The thumb of a robot hand opposes all four fingers, so its grip surface wears first. Design that surface: 200 a year for new hands, and spares for a rental workshop that changes them by hand.

It sits on a hard plastic tip. Datum: the tip's joint axis, z outward, palm side toward -y. The plastic's oval sections are (z: width, palm side y, back y) 14: 19.5, -14.2, 7; 20: 19, -14.6, 5.2; 27: 17.5, -14.6, 3.6; 37: 15, -12, 2; 45: 13, -9, 1, with the last 7 mm domed. The plastic may be recessed by up to 0.7 mm.

The screw that holds the tip goes in from the palm side at z = 20, and its hole should not show. Grip force is 15 N near z = 34, from any side of the palm face. Some goods are oily.

Fingers meet this thumb from the front and from both sides, so the pad wraps round the palm half of the tip, from z = 14 to the end of the dome. At z = 27 it reaches 8.3 mm back from the front of the plastic.

Its edge lies near y = -6 along most of the length, just short of the oval's widest line. The pad therefore has no undercut and comes out of a two-part mould that parts along this edge.

It is NBR, for the oil, and 1.2 mm thick. Half of that lies in a 0.6 mm recess, whose rim takes the sideways push, and half stands proud of the plastic. The pad also closes the screw's hole at z = 20. Peelable adhesive holds it, so the same step that renews the rubber gives access to the screw.

The model, in FreeCAD:

```python
"""Thumb tip pad."""

import math
import FreeCAD as App
import Part
from FreeCAD import Vector

PAD_SINK = 0.6
PAD_PROUD = 0.6
THUMB_TIP_ROWS = ((-3, 17, -9, 7.5, 2.5, 2.3), (4, 19, -12, 8.8, 2.5, 2.3), (14, 19.5, -14.2, 7, 2.5, 2.3), (20, 19, -14.6, 5.2, 2.4, 2.3),
                  (27, 17.5, -14.6, 3.6, 2.3, 2.3), (37, 15, -12, 2, 2.2, 2.2), (45, 13, -9, 1, 2.1, 2.1))
THUMB_TIP_DOME = 7
THUMB_TIP_PAD = ((-25, 14), (-7.5, 14.5, 5), (-6, 30, 30), (-6.3, 40, 10), (-3.5, 49), (-25, 50))


def outline(*corners):
    """A polygon in y, z through (u, v) or (u, v, corner radius)."""
    points = [Vector(0, c[0], c[1]) for c in corners]
    bends = []
    for i, corner in enumerate(corners):
        point = points[i]
        if len(corner) == 2:
            bends.append([point])
            continue
        radius = corner[2]
        back = (points[i - 1] - point).normalize()
        ahead = (points[(i + 1) % len(points)] - point).normalize()
        half = back.getAngle(ahead) / 2
        start = point + back * (radius / math.tan(half))
        end = point + ahead * (radius / math.tan(half))
        middle = point + (back + ahead).normalize() * (radius / math.sin(half) - radius)
        bends.append([start, middle, end])
    edges = []
    for i, bend in enumerate(bends):
        edges.append(Part.LineSegment(bends[i - 1][-1], bend[0]).toShape())
        if len(bend) == 3:
            edges.append(Part.Arc(*bend).toShape())
    return Part.Face(Part.Wire(edges))


def across(face, width):
    """Extrudes a face drawn in y, z."""
    return face.translated(Vector(-width / 2, 0, 0)).extrude(Vector(width, 0, 0))


def row_at(rows, z):
    """The sizes at z, on smooth curves that never overshoot the rows."""
    k = min(max(sum(r[0] <= z for r in rows) - 1, 0), len(rows) - 2)
    step = rows[k + 1][0] - rows[k][0]
    t, sizes = (z - rows[k][0]) / step, []
    for i in range(1, len(rows[0])):
        rates = [(b[i] - a[i]) / (b[0] - a[0]) for a, b in zip(rows, rows[1:])]
        slopes = [rates[0], *(2 * p * q / (p + q) if p * q > 0 else 0 for p, q in zip(rates, rates[1:])), rates[-1]]
        sizes.append((1 + 2 * t) * (1 - t) ** 2 * rows[k][i] + t * t * (3 - 2 * t) * rows[k + 1][i] + step * t * (1 - t) * ((1 - t) * slopes[k] - t * slopes[k + 1]))
    return sizes


def evenly(items, count, distance):
    """count + 1 tuples at equal steps along a fine run of tuples."""
    run = [0]
    for a, b in zip(items, items[1:]):
        run.append(run[-1] + distance(a, b))
    picked = []
    for s in (run[-1] * k / count for k in range(count + 1)):
        i = min(sum(d <= s for d in run), len(run) - 1)
        t = (s - run[i - 1]) / (run[i] - run[i - 1])
        picked.append(tuple(a + (b - a) * t for a, b in zip(items[i - 1], items[i])))
    return picked


def ring(z, left, right, front, back, *fullness):
    """A closed section of four superelliptic quarters."""
    x, y = (left + right) / 2, (front + back) / 2
    points = []
    for quarter, n in enumerate(fullness):
        fine = []
        for k in range(91):
            angle = math.radians(90 + 90 * quarter + k)
            c, s = math.cos(angle), math.sin(angle)
            r = (abs(c) ** n + abs(s) ** n) ** (-1 / n)
            fine.append((x + r * c * (right - x), y + r * s * (back - y if s > 0 else y - front), z))
        points += evenly(fine, 5, math.dist)[:-1]
    curve = Part.BSplineCurve()
    curve.interpolate(Points=[Vector(*p) for p in points], PeriodicFlag=True, Parameters=[float(k) for k in range(len(points) + 1)])
    return Part.Wire([curve.toShape()])


def skin(rows, inset, dome):
    """The loft through the rows, or the one that lies inset under it; dome rounds its upper end over that depth."""
    rows = [(z, -w / 2, w / 2, front, back, m, n, n, m) for z, w, front, back, n, m in rows]
    low, high = rows[0][0], rows[-1][0] - inset
    fine = []
    for k in range(201):
        z = low + (high - low) * (1 - math.cos(math.pi * k / 200)) / 2
        sizes, ahead = row_at(rows, z), row_at(rows, z + 0.01)
        edges = [sizes[i] + (-1) ** i * inset * math.hypot(1, (ahead[i] - sizes[i]) / 0.01) for i in range(4)]
        into = max(1 - (high - z) / (dome - inset), 0)
        shrink = math.sqrt(max(1 - into ** 2, 0))
        middles = [(edges[0] + edges[1]) / 2] * 2 + [(edges[2] + edges[3]) / 2] * 2
        if shrink > 0.1:
            fine.append((z, *(m + (e - m) * shrink for e, m in zip(edges, middles)), *sizes[4:]))
    stations = evenly(fine, 2 * len(rows) + 12, lambda a, b: math.hypot(b[0] - a[0], max(abs(p - q) for p, q in zip(a[1:5], b[1:5]))))
    return Part.makeLoft([ring(*s) for s in stations], True, False, False, 8)


def side_zone(corners):
    """The region of a pad that is outlined from the side."""
    return across(outline(*corners), 40)


def pad(zone, layer):
    return layer(-PAD_PROUD).common(zone).cut(layer(PAD_SINK)).removeSplitter()


def thumb_tip_skin(inset):
    return skin(THUMB_TIP_ROWS, inset, THUMB_TIP_DOME)


def make_thumb_tip_pad():
    return pad(side_zone(THUMB_TIP_PAD), thumb_tip_skin)


result = make_thumb_tip_pad()
Part.show(result)
```
